- Holds at least 4 litres of debris in a pool cleaner's flooded well. Owners lift it out by hand; filter cloth lines it.
- Datum: hinge axis of its front cover, mid-plane; y forward, z up, mm.
- Cover: closes the front at y 0, turns on 4 mm pins at x ±118 to ±121, and hooks on at y −25, z 181. Two ribs on its front bear on the well's front wall. It swings down to open, until the duct on its front meets the basket's toe.
- Well half-width: 108 at its rear wall (y −230), 126 from y −53 forward, narrowing 1° downward from z 218. The heads of the bumpers' screws stand 3.4 mm out of the rear wall at x ±94, z 178. Its floor steps down from (−51, 51) to (−24, 16).
- A motor hump, 80 wide, slopes from (−164, 113) to (−57, 52).
- Lid: clears the front top edge (z 176) by 36 or more up to x ±30, about 8.5 at x ±46.
- Loads: 48 N when lifted; clogged, 6 kPa pushes basket and cover apart.
- Chlorine. 30,000 a year.

The floor slopes at 29° over the hump, and the plan narrows from 231 to 200 mm toward the rear. That follows the well, holds about 4.5 litres, and lets the mould's core leave by the open front. Slides form the windows.

It is polypropylene, with 2.4 mm walls that are mostly window: 6 mm bars, 9 mm frames, generous corners. The cloth can be welded to it.

A bow in the middle uses the lid's headroom. Low ribs run from it along the top beam, to bring the 48 N in from the sides.

Clogged, 6 kPa on the 231 × 171 mm front is about 235 N, too much for hinge and catch. So five ribs on the toe bear on the well's step, with 0.2 mm of play, and two bear on its rear wall.

Forks open upward take the cover's pins by a snap. They are the weak spot: leaning on the open cover may overload them.

The model, in build123d:

```python
"""Basket. A frame with a bow to lift it by.

Sizes are laid out in the product's frame, from the floor between the cleaner's wheels; the brief's datum lies there at y 73.2, z 52.
The result is in the basket's frame, whose y runs forward and 10 degrees down; the datum lies there at y 63.1, z 63.9.
"""

import math
from build123d import *

WALL = 2.8  # of the cleaner's shells; the basket's own is BASKET_WALL
DRAFT = 1
LEAST = 0.6
AXLE_Y = 118
AXLE_Z = 100
MODULE = 2
RING_Z, PINION_Z, TRANSFER_Z, MOTOR_Z = 84, 17, 32, 27
RING_C, MOTOR_C = MODULE * (RING_Z - PINION_Z) / 2, MODULE * (TRANSFER_Z + MOTOR_Z) / 2
PINION_Y = AXLE_Y - RING_C
DRIVE_Z = AXLE_Z - math.sqrt(MOTOR_C**2 - PINION_Y**2)
GRILLE_Y = -196
GRILLE_Z = 180
TUB_REAR, TUB_FRONT, TUB_NARROW, TUB_WIDE, TUB_FLOOR = -157, 105, 108, 126, 48  # the filter well
TUB_SEAT = 3
HUMP_R = 37
PUMP_TILT = 30
BASKET_Y, BASKET_REAR, BASKET_WIDE, BASKET_NARROW, BASKET_WALL, COVER_X = 72.9, -151, 115.5, 100, 2.4, 118
BASKET = [(BASKET_Y, 56.8), (60, 59.5), (30, 103.5), (BASKET_REAR, 205), (BASKET_REAR - 1, 249), (BASKET_Y, 228)]  # y and z
BASKET_PULL = 10
BAR = 6
FRAME = 9
WINDOW_CORNER = 12
COVER_HINGE = (BASKET_Y + 0.3, 52)
COVER_PIN = 4
EAR_X = (COVER_X + 0.3, COVER_X + 3.3)
BEAM_RIBS, BEAM_RIB_T = (9, 15), 1.8  # behind the basket's upper front edge
BEAM_RIB = [(31, -2.6), (111, -2.6), (111, 3), (46, 7, 15), (31, 19)]  # x and height over that edge; it passes under the lid's valley
LUG_Y = 47.7
LUG_Z = 233.4
PROP_T, PROP_PITCH, REAR_PROP_X = 2, 53, 80
TOE_PROP, TOE_GAP = [(48.1, 62.9), (61, 59.8), (49.9, 76.5)], 0.2  # y and z, above the open cover's duct; and the play to the wall
REAR_PROP, REAR_GAP = [(-151, 216), (-157, 222), (-151, 248)], 0.6  # ramped, to slide past the open lid; inboard of the bumpers' screws


def tan(degrees):
    return math.tan(math.radians(degrees))


def polar(r, degrees):
    return r * math.cos(math.radians(degrees)), r * math.sin(math.radians(degrees))


def both(half):
    """An outline that is symmetric about u = 0, from its right half."""
    return [*half, *((-p[0], *p[1:]) for p in reversed(half))]


def shifted(points, by):
    """A closed outline of corners (u, v) or (u, v, radius), grown all round."""
    way = math.copysign(1, sum(a[0] * b[1] - b[0] * a[1] for a, b in zip(points, [*points[1:], points[0]])))
    out = []
    for a, p, b in zip([points[-1], *points], points, [*points[1:], points[0]]):
        u, v = Vector(p[0] - a[0], p[1] - a[1]).normalized(), Vector(b[0] - p[0], b[1] - p[1]).normalized()
        step = Vector(u.Y + v.Y, -u.X - v.X) * (way * by / (1 + u.dot(v)))
        out.append((p[0] + step.X, p[1] + step.Y, *(r + by * way * math.copysign(1, u.cross(v).Z) for r in p[2:])))
    return out


def sketch(points, plane=Plane.XY):
    """A face from corners (u, v), or (u, v, radius) where one is rounded."""
    runs = []
    for a, p, b in zip([points[-1], *points], points, [*points[1:], points[0]]):
        at = Vector(*p[:2])
        u, v = (Vector(*a[:2]) - at).normalized(), (Vector(*b[:2]) - at).normalized()
        if len(p) > 2 and p[2] > 0:
            half = math.acos(u.dot(v)) / 2
            back = p[2] / math.tan(half)
            runs.append([at + u * back, at + (u + v).normalized() * (p[2] / math.sin(half) - p[2]), at + v * back])
        else:
            runs.append([at])
    edges = []
    for run, following in zip(runs, [*runs[1:], runs[0]]):
        edges += [Edge.make_three_point_arc(*run)] if len(run) > 1 else []
        edges += [Edge.make_line(run[-1], following[0])] if (run[-1] - following[0]).length > 1e-6 else []
    face = Face(Wire(edges))
    return plane * (face if face.normal_at().Z > 0 else -face)


def rectangle(w, h, r=0, at=(0, 0)):
    return [(at[0] + i * w / 2, at[1] + j * h / 2, *([r] if r else [])) for i, j in ((1, -1), (1, 1), (-1, 1), (-1, -1))]


def prism(points, start, end, draft=0, plane=Plane.XY):
    """The outline at start, drawn along the plane's normal to end; draft narrows it on the way, a negative one widens it."""
    if draft < 0:
        return prism(shifted(points, abs(end - start) * tan(-draft)), end, start, -draft, plane)
    face, way = sketch(points), Vector(0, 0, abs(end - start))
    solid = Solid.extrude_taper(face, way, draft) if draft else Solid.extrude(face, way)
    return plane * (Pos(0, 0, start) * (solid if solid.center().Z * (end - start) > 0 else solid.mirror(Plane.XY)))


def pair(solid):
    """A feature of the right side, and its mirror image on the left."""
    return [solid, solid.mirror(Plane.YZ)]


SIDE = Plane.YZ  # sketches in y and z, drawn along x
BACK = Plane.XZ  # sketches in x and z, drawn toward the rear
PUMP = Plane((0, GRILLE_Y, GRILLE_Z), x_dir=(1, 0, 0), z_dir=(0, *polar(1, 180 - PUMP_TILT)))  # z along the jet from the grille's centre, y up


def well_floor():
    """y and z of the filter well's floor, which lies on the pump and steps down in front of the motor block."""
    over_pump = lambda y: GRILLE_Z + (TUB_SEAT + WALL) / math.cos(math.radians(PUMP_TILT)) - (y - GRILLE_Y) * tan(PUMP_TILT)
    step = DRIVE_Z + 33
    knee = GRILLE_Y + (over_pump(GRILLE_Y) - step) / tan(PUMP_TILT)
    return [(-190, over_pump(-190)), (knee, step, 20), (22, step, 12), (49, 68, 20), (52, TUB_FLOOR, 4), (130, TUB_FLOOR), (130, 300), (-190, 300)]


def well_form(t):
    plan = both([(TUB_NARROW, TUB_REAR, 9), (TUB_WIDE, 20, 300), (TUB_WIDE, TUB_FRONT, 5)])
    return prism(shifted(plan, t), 270, 30, DRAFT) & prism(shifted(well_floor(), t), -150, 150, plane=SIDE)


FILTER = Plane((0, 0, 0), x_dir=(1, 0, 0), z_dir=(0, *polar(1, 90 - BASKET_PULL)))  # the basket's frame: its core leaves along y
TO_FILTER = FILTER.location.inverse()


def basket_x(y):
    return BASKET_WIDE - (BASKET_WIDE - BASKET_NARROW) * (BASKET_Y - y) / (BASKET_Y - BASKET_REAR)


def basket_form(t):
    """In the product's frame; with t, open toward the front."""
    side = shifted(BASKET, -t)
    side = [(BASKET_Y + 20, side[0][1] - 7), *side, (BASKET_Y + 20, side[-1][1] - 2)] if t else side
    return prism(side, -130, 130, plane=SIDE) & prism(both([(basket_x(y) - t, y) for y in (-170, 100)]), 30, 270)


def basket_windows(k, rows):
    """Four columns of windows in the toe, floor or top, drawn along the basket's z; the beam under the bow is wider."""
    a, b = (Vector(0, *p) for p in BASKET[k:k + 2])
    step, out = (b - a).normalized(), []
    for row in range(rows):
        ends = [a + (b - a) * ((row + j) / rows) + step * ((1 - 2 * j) * (BAR / 2 if 0 < row + j < rows else FRAME + 10 * (k + j == 5))) for j in (0, 1)]
        (p, w), (q, v) = ((FILTER.to_local_coords(e), basket_x(e.Y) - FRAME) for e in ends)
        low, high = min(p.Z, q.Z) - 6, max(p.Z, q.Z) + 6
        for column in (0, 1):
            corners = [(column * w / 2 + BAR / 2, p.Y), ((column + 1) * w / 2 - BAR / 2 * (1 - column), p.Y), ((column + 1) * v / 2 - BAR / 2 * (1 - column), q.Y), (column * v / 2 + BAR / 2, q.Y)]
            outline = [(*corner, WINDOW_CORNER) for corner in corners]
            out += pair(prism(outline, *((high, low) if k == 4 else (low, high)), LEAST))
    return out


BOW = FILTER.to_local_coords((0, *BASKET[-1]))  # the middle of the basket's upper front edge


def bow_opening():
    return prism(both([(30, BOW.Z + 0.6), (27, BOW.Z + 28, 19)]), -BOW.Y - 1, -BOW.Y + 22, DRAFT, BACK)


def beam_ribs():
    """They carry a full basket's weight from its sides to the bow's flanks."""
    rib = Pos(0, BOW.Y, BOW.Z) * prism(BEAM_RIB, 0, 25, plane=BACK)
    return [r for y in BEAM_RIBS for r in pair(rib & prism(rectangle(300, BEAM_RIB_T, at=(0, BOW.Y - y)), BOW.Z - 3, BOW.Z + 25, LEAST))]


def props(side, gap):
    """The outline of a row of props, drawn across the filter and trimmed to the well."""
    return prism(side, -COVER_X, COVER_X, plane=SIDE) & well_form(-gap)


def basket_props():
    """Five on the toe bear on the well's step, and two on the rear wall; in the basket's frame."""
    toe, rear = TO_FILTER * props(TOE_PROP, TOE_GAP), TO_FILTER * props(REAR_PROP, REAR_GAP)
    a, b = (FILTER.to_local_coords((0, *root)) for root in (TOE_PROP[-1], REAR_PROP[0]))
    return [*(toe & prism(rectangle(PROP_T, 40, at=(k * PROP_PITCH, a.Y)), a.Z, a.Z - 20, LEAST) for k in range(-2, 3)),
            *pair(rear & prism(rectangle(PROP_T, 80, at=(REAR_PROP_X, b.Z)), -b.Y, 10 - b.Y, DRAFT, BACK))]


EAR = Plane((0, *COVER_HINGE), x_dir=FILTER.y_dir, z_dir=(1, 0, 0))  # on the cover's hinge, square to the basket's frame
EAR_ROOT = [(-13, 6.5), (-3.6, 6.5), (-3.5, 11), (-13, 11)]


def basket_ear():
    """A fork, open upward, that one of the cover's pins snaps into. The open cover hangs free from them; swung further, its duct meets the basket's toe."""
    r = COVER_PIN / 2 + 0.1
    fork = [EAR_ROOT[0], (-4.2, -3.8, 3), (4, -3.8, 3), (4, 3.6), (r + 0.3, 3.6), (r - 0.4, 2), (r, 1), (r, -r, r - 0.05), (-r, -r, r - 0.05), (-r, 3.6), *EAR_ROOT[2:]]
    return prism(fork, *EAR_X, plane=EAR) + prism(EAR_ROOT, BASKET_WIDE - 2.2, EAR_X[0], plane=EAR)


outline = shifted(BASKET, -FRAME)[2:]
front, bar = 52, (-45, 230)
sides = [[(outline[0][0], outline[0][1] + 3, 6), (*outline[1], 6), (*outline[2], 6), (bar[0] - BAR / 2, bar[1], 6)], [(front, 96, 3), (bar[0] + BAR, bar[1] - 1, 4), (front, 221, 6)]]
bow = prism(both([(34, BOW.Z - 2), (30.5, BOW.Z + 31.4, 22)]), -BOW.Y + 1, -BOW.Y + 20, plane=BACK) & prism(rectangle(90, 16, at=(0, BOW.Y - 9)), BOW.Z - 3, BOW.Z + 35, 2)
with BuildPart() as basket:
    add(TO_FILTER * (basket_form(0).cut(basket_form(BASKET_WALL), *(w for s in sides for w in pair(prism(s, 90, 130, plane=SIDE))))))
    add([*basket_windows(1, 1), *basket_windows(2, 2), *basket_windows(4, 2)], mode=Mode.SUBTRACT)
    lug = prism([(LUG_Y - 0.5, BASKET[5][1] + 1), (LUG_Y + 9, BASKET[5][1] + 1), (LUG_Y + 1.6, LUG_Z), (LUG_Y + 0.4, LUG_Z)], 0.3 - BAR / 2, BAR / 2 - 0.3, plane=SIDE)
    foot = prism([(HUMP_R + WALL + 0.05, -112), (HUMP_R + WALL + 0.05, -128), (46.2, -136), (46, -104)], -1.2, 1.2, plane=Plane(PUMP.origin, x_dir=PUMP.y_dir, z_dir=(1, 0, 0)))  # it rests on the hump
    add([TO_FILTER * foot, TO_FILTER * lug, *pair(TO_FILTER * basket_ear()), bow - bow_opening() - TO_FILTER * basket_form(BASKET_WALL)])
    add([*beam_ribs(), *basket_props()])

result = basket.part
```
